Each of the two hose inlets on a fire robot ends in a barrel that holds a check valve and carries the customer's coupling. That makes 120 a year.

Datum: the face of the cast inlet, outward positive. The casting's flange is 108 mm across, with four M5 threads on a 94 mm circle, for cap screws with 8.5 mm heads. Its recess is 76 mm wide and 4 deep, and holds a 71 × 2.5 O-ring that needs squeezing to 2 mm. The check valve is an insert, 67.9 mm across and 44 long, that starts at the recess's floor. Beyond it the bore should be 62 mm.

The coupling screws onto a male G2 1/2 thread and is 23 mm deep inside. The water reaches 16 bar, and the hose pulls with 0.95 kN. Couplings are changed often, in wet grit.

Every surface but the screw holes is round, so the barrel is turned from aluminium 6061 tube and anodised against wet grit.

A pilot 2 mm long enters the recess and squeezes the O-ring to the 2 mm left. The bore is 68 mm up to 40 mm from the face, then steps to 62. That shoulder and the recess's floor trap the check valve, so it needs no ring or screws of its own.

The body is 82 mm across. More than 85.5 would foul the screws' heads; 82 clears them by 1.75 mm and leaves 7 mm of wall round the valve. It runs to 50 mm, where the coupling meets a shoulder, followed by 20.6 mm for the thread.

The coupling seals on a rubber washer of 63 × 72 × 3 mm, which lies on its floor and is squeezed to 2.4 mm as the coupling meets the shoulder. That sets the 20.6 mm: 22 would leave only 1 mm before the floor. Without the washer, only sealant in the thread would seal the coupling, and each change, in wet grit, would break it: a G thread is parallel and doesn't seal by itself, and the shoulder is bare metal. The washer is bought, and every coupling needs one before it is screwed on.

Outside the casting, the thinnest wall is at the thread's relief: 4.85 mm, or 1.6 × 62 / 9.7 = 10 MPa at 16 bar. Water pushes with 7.3 kN on the sealed 76 mm; with the hose's pull each M5 carries about 2.1 kN through the 8 mm flange.

CAD program (build123d, mm):

```python
"""Inlet barrel."""

from math import cos, radians, sin, tan
from build123d import *

def polar(length, angle, start=(0, 0)):
    return start[0] + length * cos(radians(angle)), start[1] + length * sin(radians(angle))


def bolt_circle(diameter, count, first=0):
    return [polar(diameter / 2, first + 360 * k / count) for k in range(count)]


CLEAR = {3: 3.4, 4: 4.5, 5: 5.5, 6: 6.6, 8: 9, 10: 11, 16: 18}
HOSE_THREAD, HOSE_PITCH = 75.18, 2.309  # G2 1/2
BARREL_D, BARREL_L, BARREL_BORE, BARREL_FLANGE_T, HOSE_THREAD_L = 82, 50, 62, 8, 20.6  # leaves 2.4 of the coupling's 23 for its 3 mm washer
CHECK_D = 68
CHECK_END = 40
FLANGE_D = 108
RECESS_D = 76
PILOT_L = 2
FLANGE_PCD = 94
HANGING = (Align.CENTER, Align.CENTER, Align.MAX)
X = Vector(1, 0, 0)
Z = Vector(0, 0, 1)


def level(z, up=True):
    return Plane((0, 0, z), X, Z if up else -Z)


def outline(*corners, mode=Mode.ADD):
    """Adds a polygon to the open sketch; a third number rounds its corner."""
    face = Face(Wire.make_polygon([c[:2] for c in corners]))
    for x, y, radius in (c for c in corners if len(c) == 3):
        face = face.fillet_2d(radius, [face.vertices().sort_by_distance((x, y, 0))[0]])
    add(face if face.normal_at().Z > 0 else -face, mode=mode)


def turned(*profile, on=Plane.XY, mode=Mode.ADD):
    """Revolves (diameter, height) corners about the plane's normal."""
    with BuildSketch(Plane(on.origin, on.x_dir, -on.y_dir)) as half:
        outline(*[(d / 2, *rest) for d, *rest in profile])
    revolve(half.sketch, Axis(on.origin, on.z_dir), mode=mode)


def holes(face, points, diameter, depth, pointed=False):
    """Holes that enter at the plane and go against its normal."""
    with Locations(*[face.location * Pos(*p) for p in points]):
        Cylinder(diameter / 2, depth, align=HANGING, mode=Mode.SUBTRACT)
        if pointed:
            with Locations((0, 0, -depth)):
                Cone(0, diameter / 2, diameter / 2 / tan(radians(59)), align=HANGING, mode=Mode.SUBTRACT)


def thread_end(thread, pitch, shoulder, tip):
    """Corners of a threaded end, from its relief at the shoulder to the chamfer at its tip."""
    way, root = (1 if tip > shoulder else -1), round(thread - 1.5 * pitch, 1)
    relief, lead_in = shoulder + way * max(2, round(2 * pitch)), (thread - root) / 2
    return [(root, shoulder), (root, relief), (thread, relief), (thread, tip - way * lead_in), (root, tip)]


BARREL_BOLTS = bolt_circle(FLANGE_PCD, 4, 45)

pilot, tip, face = RECESS_D - 0.1, BARREL_L + HOSE_THREAD_L, BARREL_FLANGE_T
with BuildPart() as barrel:
    turned((CHECK_D, -PILOT_L), (pilot - 1, -PILOT_L), (pilot, 0.5 - PILOT_L), (pilot, 0), (FLANGE_D, 0), (FLANGE_D, face - 1), (FLANGE_D - 2, face), (BARREL_D, face),
           (BARREL_D, BARREL_L), *thread_end(HOSE_THREAD, HOSE_PITCH, BARREL_L, tip), (BARREL_BORE, tip), (BARREL_BORE, CHECK_END), (CHECK_D, CHECK_END))
    holes(level(face), BARREL_BOLTS, CLEAR[5], face)

result = barrel.part
```
